Lower half of a pet ball's motor drum, split at axle height. From the ball's centre, y runs along the axle toward the button, z up.

Inside:
- gearmotor 10 by 12 by 24 mm on the axle, front at y -15.2
- upright cell 6 by 20 by 25 at x 9.7, y -1, with a 1 mm foam pad on its motor side
- upright steel pin 6 by 16 at x -15.6
- 30 mm board at y 10.3 to 11.3, USB socket at x 8.5
- coupler and plunger, flanges 7.2 mm to y -16.15 and 15.9, necks 5.6 and 3.3

Outside:
- tyre for a 45.4 mm sphere with 32.6 mm collars to y ±16, 4.8 by 0.7 mm stud below
- rings on 24.4 mm pilots, hooked at x ±12.35, y ±13.6
- frame bores 12.3 mm (motor end) and 9.3 mm, y ±17.2 to ±20
- frame's drive socket, 9 mm, over the coupler and into the motor-end journal as far as y -17.6

Four 2 mm screws enter from above at x ±16.2, y ±6.5. Loads: 20 N plug push, 50 N on the button end, drops. 200,000 a year.

Everything is laid in from above, so this half is an open shell whose nests all face the seam. That also lets it mould without slides. Polypropylene is cheap and tough in a fall.

The shell is 1.7 mm thick. Ribs of 0.8 mm at the seam thicken toward it for draft and form the seats for motor, cell and pin. One rib runs from a screw boss to the board's rim beside the USB socket and takes the plug's push.

Half-journals of 12 and 9 mm stand out to 21 mm, so the frame bears on the drum and spares the motor's shaft. Shoulders inside the ends trap the flanges of coupler and plunger. The ring hooks get blind pockets, which keep hair out.

A lip 1 mm high and 0.8 mm wide locates the upper half, and so do the four bosses, which stand 1 mm proud. The screws form their own threads in tapered pilot holes.

CAD program (CadQuery, mm):

```python
"""Drum base, drawn turned over: half a turn about the axle (Y) brings it to its place, so x and z here run against the brief's."""

import math
import cadquery as cq

DRAFT = 0.6
STUD_D, STUD_HEIGHT = 5, 0.7  # keys the tyre to the drum
DRUM_R, DRUM_WALL = 22.7, 1.7
ROOM_R = DRUM_R - DRUM_WALL
COLLAR_R, COLLAR_END = 16.3, 16.0
PILOT_R, RING_SEAT, PILOT_END, DRUM_END, THRUST_FACE = 12.2, 16.2, 16.65, 16.8, 17
DRIVE_JOURNAL_D, IDLE_JOURNAL_D = 12, 9  # unlike, so that the frame goes on one way round only
JOURNAL_END = 21
JOURNAL_WALL = 1.2
JOURNAL_NOSE = (0.7, 0.5)  # a flat chamfer, across and along, for the frame's rim to climb as it springs on
ROOM_END = ((0, 15.45), (7.8, 15.2), (10.5, 15.1), (12.2, 14.7), (math.sqrt(ROOM_R ** 2 - 14.6 ** 2), 14.6))  # radius and depth of the end wall's inside
LIP_WIDTH = 0.8
LIP_HEIGHT = 1
LIP_REACH = 11
RIB, NEST_PLAY, RUN_PLAY = 0.8, 0.1, 0.2  # inner ribs; play a side in their nests, and round what moves
FLANGE_D, COUPLER_POCKET, PLUNGER_POCKET = 7.2, 16.35, 16.1  # coupler and plunger are each shut in by a flange
SCREW_X = 16.2
SCREW_Y = 6.5
BOSS_D = 4.4
PILOT_HOLE = 1.6
PILOT_DEPTH = 11.5
CLEAR_HOLE = 2.3
COLUMN_D = 6.6
MOTOR_WIDTH, MOTOR_D, GEARBOX_LENGTH, MOTOR_LENGTH, MOTOR_FACE = 10, 12, 9, 24, 15.2
TAB_OFFSET = 4
MOTOR_BACK = MOTOR_LENGTH - MOTOR_FACE
COUPLER_D = 5.6
HEX_START = 17.4
CELL_THICK, CELL_WIDTH, CELL_LENGTH, CELL_X, CELL_Y = 6, 20, 25, 9.7, -1
CELL_PLAY, LEAD_SLOT_Y, LEAD_SLOT = 0.3, 0.25, 2.4
SLUG_D, SLUG_LENGTH, SLUG_X = 6, 16, -15.6
BOARD_D = 30
BOARD_THICK = 1
BOARD_BACK = 10.3
NOTCH_DEPTH = 1.5
BOARD_TOP = BOARD_BACK + BOARD_THICK
USB_X = 8.5
USB_RIB_X = 14.2  # backs the board's rim beside the socket, clear of the cell
USB_SHELL = (8.94, 3.16)
CELL_SOCKET_AT = (1, 9)
PLUNGER_D = 3.2
WIRE_D, WIRE_TURN_X = 0.7, -10.8
HOOK_WIDTH, HOOK_PLAY = 4, 0.15
RING_HOOK_X, RING_HOOK_THICK, RING_BARB, RING_CATCH, RING_HOOK_TIP = 12.35, 0.9, 0.5, 13.6, 12.6
HUB_WALL = 1.2
SLOPE = math.tan(math.radians(DRAFT))
SCREWS = [(x, y) for x in (-SCREW_X, SCREW_X) for y in (-SCREW_Y, SCREW_Y)]


def turned_half(drive_end, idle_end, ball_r):
    """Half a body about Y, above z = 0: a profile at each end, and a ball between them."""
    drive_end = [(r, -y) for r, y in drive_end]
    return (
        cq.Workplane("XY")
        .polyline([*drive_end[::-1], *idle_end])
        .threePointArc((ball_r, 0), drive_end[-1])
        .close()
        .revolve(180, (0, 0, 0), (0, -1, 0))
    )


def drum_end(journal_d):
    """A journal, the thrust face round it, the ring's pilot and seat, and the tyre's collar."""
    r = journal_d / 2
    return [(0, JOURNAL_END), (r - JOURNAL_NOSE[0], JOURNAL_END), (r, JOURNAL_END - JOURNAL_NOSE[1]), (r, THRUST_FACE), (r + HUB_WALL, THRUST_FACE),
            (r + HUB_WALL, DRUM_END), (PILOT_R, PILOT_END), (PILOT_R, RING_SEAT), (COLLAR_R, COLLAR_END), (COLLAR_R, math.sqrt(DRUM_R ** 2 - COLLAR_R ** 2))]


def drum_skin():
    return turned_half(drum_end(DRIVE_JOURNAL_D), drum_end(IDLE_JOURNAL_D), DRUM_R)


def drafted(x0, x1, y0, y1, z0, z1, grow):
    """A block with draft from z0 to z1: a rib (grow = 1) thickens toward the shell, a nest (grow = -1) narrows."""
    more = 2 * grow * SLOPE * (z1 - z0)
    width, length = abs(x1 - x0), abs(y1 - y0)
    return (
        cq.Workplane("XY", origin=((x0 + x1) / 2, (y0 + y1) / 2, z0))
        .rect(width, length)
        .workplane(offset=z1 - z0)
        .rect(width + more, length + more)
        .loft()
    )


def nest(x0, x1, y0, y1, depth):
    """A cut from the seam, with its given size at its floor."""
    wide = SLOPE * (depth + 2)
    return drafted(min(x0, x1) - wide, max(x0, x1) + wide, y0 - wide, y1 + wide, -2, depth, -1)


def screw_cones(r0, r1, height):
    """A cone on each screw's axis, up from the lip's edge."""
    cone = cq.Solid.makeCone(r0, r1, height)
    return (
        cq.Workplane("XY", origin=(0, 0, -LIP_HEIGHT))
        .pushPoints(SCREWS)
        .eachpoint(lambda loc: cone.moved(loc), useLocalCoordinates=True)
    )


def cradle(side):
    """The ribs and screw bosses of one half. side: 1 in the lid; -1 in the base, which is turned over."""
    lid = side > 0
    motor_x, motor_z, gearbox_back = MOTOR_WIDTH / 2 + NEST_PLAY, MOTOR_D / 2 + NEST_PLAY, GEARBOX_LENGTH - MOTOR_FACE + 2 * NEST_PLAY
    cell_front, cell_back, cell_top = CELL_Y - CELL_WIDTH / 2 - CELL_PLAY, CELL_Y + CELL_WIDTH / 2 + CELL_PLAY, CELL_LENGTH / 2 + CELL_PLAY
    behind_board, notch = BOARD_BACK - NEST_PLAY / 2, BOARD_D / 2 - NOTCH_DEPTH + 0.4
    wall_in, wall_out = motor_x + 0.05, motor_x + 0.05 + RIB
    barb_room, pocket_front, pocket_floor = RING_HOOK_X - RING_BARB - NEST_PLAY, BOARD_TOP + 2 * NEST_PLAY, RING_HOOK_TIP - RUN_PLAY

    # two bulkheads, the spine, and the collar behind the gearbox
    ribs = drafted(-DRUM_R, DRUM_R, -SCREW_Y - RIB / 2, -SCREW_Y + RIB / 2, 0.1, DRUM_R, 1)
    ribs = ribs.union(drafted(-DRUM_R, DRUM_R, SCREW_Y - RIB / 2, SCREW_Y + RIB / 2, 0.1, DRUM_R, 1))
    ribs = ribs.union(drafted(-RIB / 2, RIB / 2, -DRUM_END, DRUM_END, 0.1 if lid else TAB_OFFSET + 1, DRUM_R, 1))
    ribs = ribs.union(drafted(-side * (wall_out + 1.5), side * (wall_out + 1.5), -SCREW_Y, gearbox_back + RIB, 0.1, DRUM_R, 1))
    # a rib from the screw boss to the board takes the push of the USB plug
    ribs = ribs.union(drafted(side * USB_RIB_X - RIB / 2, side * USB_RIB_X + RIB / 2, SCREW_Y, behind_board - 0.1, 0.1, DRUM_R, 1))
    # posts behind the board; those at the cell are its end stops
    ribs = ribs.union(drafted(side * CELL_X - RIB / 2, side * CELL_X + RIB / 2, SCREW_Y, behind_board - 0.1, 7.5, DRUM_R, 1))
    if not lid:
        ribs = ribs.union(drafted(CELL_X - RIB / 2, CELL_X + RIB / 2, SCREW_Y, behind_board - 0.15, 0.5, DRUM_R, 1))
    # a cross of ribs for the slug, which stands between two screws
    ribs = ribs.union(drafted(side * (SLUG_X + SLUG_D / 2 + 1.6), -side * DRUM_R, -RIB / 2, RIB / 2, 0.1, DRUM_R, 1))
    ribs = ribs.union(drafted(side * SLUG_X - RIB / 2, side * SLUG_X + RIB / 2, -SCREW_Y, SCREW_Y, 0.1, DRUM_R, 1))
    # nests for gearbox, motor can, cell and slug; the cell may swell into its pad
    ribs = ribs.cut(nest(-motor_x, motor_x, -DRUM_R, gearbox_back, motor_z))
    ribs = ribs.cut(
        cq.Workplane("XZ")
        .workplane(offset=-MOTOR_BACK - 3 * NEST_PLAY)
        .circle(motor_z + 0.05)
        .extrude(MOTOR_LENGTH - GEARBOX_LENGTH + 2)
    )
    ribs = ribs.cut(nest(side * (wall_in + RIB / 2), side * (CELL_X + CELL_THICK / 2), cell_front, cell_back, cell_top))
    ribs = ribs.cut(
        cq.Solid.makeCone(SLUG_D / 2 + 2 * NEST_PLAY, SLUG_D / 2 + NEST_PLAY, SLUG_LENGTH / 2 + NEST_PLAY, cq.Vector(side * SLUG_X, 0, 0))
    )
    # room for the board, and in the lid for plugs and wires
    ribs = ribs.cut(nest(-RIB, RIB, behind_board, DRUM_R, notch))
    if lid:
        ribs = ribs.cut(nest(WIRE_TURN_X - 1, CELL_X - 1.5, RIB, behind_board + 1, cell_top))
        ribs = ribs.cut(nest(-RIB, RIB, CELL_Y - 2, SCREW_Y, cell_top))
    # the wall between motor and cell, with a slot for the cell's leads; it and the cheek across from it take the gearbox's torque
    ribs = ribs.union(drafted(side * wall_in, side * wall_out, -DRUM_END, MOTOR_BACK, 0.05, DRUM_R, 1))
    if lid:
        ribs = ribs.cut(nest(wall_in - 1, wall_out + 1, LEAD_SLOT_Y - LEAD_SLOT / 2, LEAD_SLOT_Y + LEAD_SLOT / 2, CELL_SOCKET_AT[1] + WIRE_D))
    ribs = ribs.union(drafted(-side * wall_in, -side * wall_out, -DRUM_END, cell_front - 0.1, 0.1, DRUM_R, 1))
    # the wall before the cell's front end
    ribs = ribs.union(drafted(side * (wall_in + RIB / 2), side * DRUM_R, -pocket_front, -pocket_floor, 0, DRUM_R, 1))
    # a blind pocket round each of the rings' hooks, with its catch; the idle pair's floors also hold the board's face
    for way in (1, -1):
        for end in (1, -1):
            ribs = ribs.union(drafted(way * (barb_room - RIB), way * DRUM_R, end * pocket_front, end * pocket_floor, 0, DRUM_R, 1))
            ribs = ribs.union(drafted(way * (barb_room - RIB), way * barb_room, end * pocket_front, end * DRUM_END, 0, DRUM_R, 1))
            ribs = ribs.union(drafted(way * (barb_room - RIB), way * (RING_HOOK_X + 0.05), end * (RING_CATCH + NEST_PLAY), end * DRUM_END, 0, DRUM_R, 1))
    if lid:
        ribs = ribs.union(
            cq.Workplane("XY")
            .pushPoints([(math.copysign(SCREW_X + 4, x), y) for x, y in SCREWS])
            .slot2D(8 + COLUMN_D, COLUMN_D)
            .extrude(DRUM_R, taper=-DRAFT)
        )
    else:
        ribs = ribs.union(screw_cones(BOSS_D / 2, BOSS_D / 2 + SLOPE * DRUM_R, DRUM_R))
    # all of it ends within the shell's wall
    ribs = ribs.intersect(cq.Workplane("XY").sphere(DRUM_R - 1))
    return ribs.intersect(cq.Workplane("XY").box(2 * DRUM_R, 2 * (COLLAR_END - 0.3), 2 * DRUM_R))


def seam(reach, play):
    """The band of the stepped seam."""
    return (
        cq.Workplane("XY")
        .circle(ROOM_R + LIP_WIDTH + play)
        .circle(ROOM_R - play)
        .extrude(-LIP_HEIGHT)
        .intersect(cq.Workplane("XY").box(2 * DRUM_R, 2 * reach, 4 * LIP_HEIGHT))
    )


def drum_half(side):
    """What base and lid share: shell, cradle, journal bores and windows. The axle is Y, the drive end -Y."""
    axle = cq.Workplane("XZ")
    half = (
        drum_skin()
        .cut(turned_half(ROOM_END, ROOM_END, ROOM_R))
        .union(cradle(side))
        .cut(axle.circle(FLANGE_D / 2 + RUN_PLAY).extrude(COUPLER_POCKET))
    )
    half = half.cut(cq.Workplane("XZ").circle(COUPLER_D / 2 + RUN_PLAY).extrude(DRUM_R))
    half = half.cut(cq.Workplane("XZ").circle(FLANGE_D / 2 + RUN_PLAY).extrude(-PLUNGER_POCKET))
    half = half.cut(cq.Workplane("XZ").circle(PLUNGER_D / 2 + RUN_PLAY).extrude(-DRUM_R))
    # the frame's drive socket reaches into the drive journal
    half = half.cut(
        cq.Workplane("XZ")
        .workplane(offset=HEX_START - RUN_PLAY)
        .circle(DRIVE_JOURNAL_D / 2 - JOURNAL_WALL)
        .extrude(DRUM_R)
    )
    for way in (1, -1):
        for y0, y1 in ((RING_CATCH - 0.5, DRUM_R), (-DRUM_R, 0.5 - RING_CATCH)):
            half = half.cut(nest(way * (RING_HOOK_X - NEST_PLAY), way * (RING_HOOK_X + RING_HOOK_THICK + RING_BARB), y0, y1, HOOK_WIDTH / 2 + HOOK_PLAY))
    usb = USB_SHELL[1] / 2 + RUN_PLAY
    half = half.cut(nest(side * USB_X - usb, side * USB_X + usb, RING_CATCH, DRUM_R, USB_SHELL[0] / 2 + RUN_PLAY + NEST_PLAY))
    return half.cut(cq.Workplane("XY", origin=(0, 0, DRUM_R - STUD_HEIGHT)).circle(STUD_D / 2).extrude(1))


base = (
    drum_half(-1)
    .union(seam(LIP_REACH, 0))
    .cut(screw_cones(PILOT_HOLE / 2 + 0.03, PILOT_HOLE / 2 + 0.03 - SLOPE * PILOT_DEPTH, PILOT_DEPTH))
    .cut(screw_cones(CLEAR_HOLE / 2, PILOT_HOLE / 2 - 0.1, 0.6))
)

result = base
```
